Needed: one piece that keeps the two side plates of a small model boom parallel and square to each other. 3,000 a year.

- The plates are 3 mm thick, with inner faces 25 mm apart.
- Each has a through slot of 8.2 x 3.2 mm, and the two slots face each other squarely.
- The plates swing between fixed cheeks whose inner faces are 31.5 mm apart. Nothing may stand out far enough to rub there.
- Load: the payload hangs up to 20 mm off the middle, which twists the pair with about 15 N mm; add knocks from pupils' hands.
- Pupils assemble it by hand, with wood glue at their disposal. Indoor use.

The slots take a 3 mm sheet with 0.2 mm to spare, so I cut the brace from 3 mm MDF by laser and glue it in.

Its body is 25 mm between the shoulders, which sets the gap between the plates. The body is 16 mm wide and the tabs 8 mm, so a 4 mm shoulder bears on the plate at either side of each tab. Those shoulders hold the plates square; a tab without them could slide through and rock.

Over both tabs it measures 31 mm, flush with the plates' outer faces and 0.25 mm clear of each cheek. The tab corners are cut back 0.5 mm so that they find their slots.

The part in build123d (millimetres):

```python
"""Boom brace."""

from build123d import *

T = 3
LEAD_IN = 0.5  # on the corners of every tab
PLAY = 0.25  # beside each link
STICK_IN = 18.5
BOOM_IN = STICK_IN + 2 * (T + PLAY)
BRACE_L = 16
BRACE_TAB = 8


def tabs(width, span=2 * T):
    """A bar along y whose ends are tabs, with their lead-in; on an edge at y = 0, it is one tab."""
    with BuildSketch() as bar:
        Rectangle(width, span)
        chamfer(bar.vertices(), LEAD_IN)
    return bar.sketch


with BuildPart() as brace:
    with BuildSketch():
        Rectangle(BRACE_L, BOOM_IN)
        add(tabs(BRACE_TAB, BOOM_IN + 2 * T))
    extrude(amount=T)

result = brace.part
```
